The last moving piece of a robot's wrist: tools bolt to its front, and a bevel gear turns it from behind. Measured back from the tool face, in mm:
- Tool face to ISO 9409-1-50-4-M6.
- Lip seal for a 32 shaft at 9.5 to 13.5.
- Bearing cap round that seal, 80 across, at 9 to 14. It does not turn with the shaft.
- Bearing 6005 (25 x 47 x 12) at 14 to 26. It alone locates the shaft both ways.
- Bearing 6203 (17 x 40 x 12) at 64 to 76. Its outer ring slides.
- Bevel gear, bore 15 U7 with a 4 mm keyway, at 76 to 88.8. It is warmed and pressed on, and this fit carries the torque.
- Six thin gripper wires run through the middle, from a slip ring whose drive sleeve is 7 across.
- Load: 10 kg centred 100 in front of the face, at up to 4 g in a brake stop, and 25 N m of torque.
- One per robot, 1,000 a year.

Tool face and journals must share one axis, so flange and shaft are a single piece of 42CrMo4. The journals are turned and ground, and the steps fall toward the rear so that everything goes on from there.

A brake stop puts 390 N on the tool. At the front of the 25 mm journal that is 390 × 0.114 = 44 N m, or about 29 MPa. The gear's 15 mm seat sees 40 MPa in torsion from 25 N m, before the keyway's notch.

The flange is 63 mm across and 8 thick, with four M6, a 6 mm dowel hole and a 31.5 recess, 6 deep, as the standard asks. That recess leaves only 2 mm to the corner behind it, so a 40 mm collar backs the flange and makes it 3.

A circlip groove behind the 6005 holds that bearing against the 32 mm shoulder. The 7 mm bore passes the wires and seats the drive sleeve.

The model, in CadQuery:

```python
"""Flange shaft. Tool flange ISO 9409-1-50-4-M6, in one with its hollow shaft.
The tool face lies on z = 100 and looks to +z; the brief's places count back from it."""

import math
import cadquery as cq


def polar(radius, angle, centre=(0, 0)):
    return centre[0] + radius * math.cos(math.radians(angle)), centre[1] + radius * math.sin(math.radians(angle))


def bolt_circle(diameter, count, start=0, centre=(0, 0)):
    return [polar(diameter / 2, start + 360 * k / count, centre) for k in range(count)]


FLANGE_REACH = 100
EDGE = 0.5  # lead-in on turned edges
SEAT = 0.01  # a journal over its bearing's bore (k5)
SEALS = {"32": (32, 42, 4)}
CIRCLIP_25 = (23.9, 1.2, 2.3)  # DIN 471: groove, thickness, mean width
HEAD = (68, 86)
MITRE_FRONT = 11.2
MITRE_HUB = 24
MITRE_BORE = 15
MITRE_KEY, MITRE_KEYWAY = (4, 10), (5, 9.3)  # DIN 6885 A; the keyways' floors from the axis
MITRE_KEY_AT = 18
FLANGE_D, FLANGE_RECESS, FLANGE_SCREWS, FLANGE_DOWEL = 63, 31.5, bolt_circle(50, 4), polar(25, 45)  # ISO 9409-1-50-4-M6
FLANGE_RECESS_DEPTH, FLANGE_COLLAR = 6, 40  # as that standard asks, and the collar that backs it

back, clip = FLANGE_REACH - 8, HEAD[1] - 12

# each step: diameter, the z it runs up to, the chamfer on its lower edge
steps = [
    (MITRE_BORE + SEAT, MITRE_HUB, EDGE),
    (17 + SEAT, MITRE_HUB + 12, 0.4),
    (22, clip - 5, EDGE),
    (25 + SEAT, HEAD[1], EDGE),
    (SEALS["32"][0], back - 1, EDGE),
    (FLANGE_COLLAR, back, 0.4),
    (FLANGE_D, FLANGE_REACH, EDGE),
]
shaft = cq.Workplane("XY")
low = MITRE_FRONT
for diameter, high, lead in steps:
    step = cq.Workplane("XY", origin=(0, 0, low)).circle(diameter / 2).extrude(high - low)
    shaft = shaft.union(step.faces("<Z").chamfer(lead))
    low = high

# bore and recess, then the lead-ins on both ends of the bore and on the tool face
shaft = shaft.faces(">Z").workplane().cboreHole(7, FLANGE_RECESS, FLANGE_RECESS_DEPTH)
shaft = shaft.edges(cq.selectors.RadiusNthSelector(0)).chamfer(EDGE)
shaft = shaft.faces(">Z").chamfer(EDGE)

circlip_groove = (
    cq.Workplane("XY", origin=(0, 0, clip - 1.3))
    .circle(CIRCLIP_25[0] / 2 + 2)
    .circle(CIRCLIP_25[0] / 2)
    .extrude(1.3)
)  # DIN 471

# the keyway toward +x, DIN 6885
key_seat = (
    cq.Workplane("YZ", origin=(MITRE_KEYWAY[0], 0, MITRE_KEY_AT))
    .slot2D(MITRE_KEY[1], MITRE_KEY[0], 90)
    .extrude(MITRE_KEY[0])
)

flange_holes = (
    cq.Workplane("XY", origin=(0, 0, back))
    .pushPoints(FLANGE_SCREWS + [FLANGE_DOWEL])
    .circle(6 / 2)
    .extrude(FLANGE_REACH - back)
)

result = shaft.cut(circlip_groove).cut(key_seat).cut(flange_holes)
```
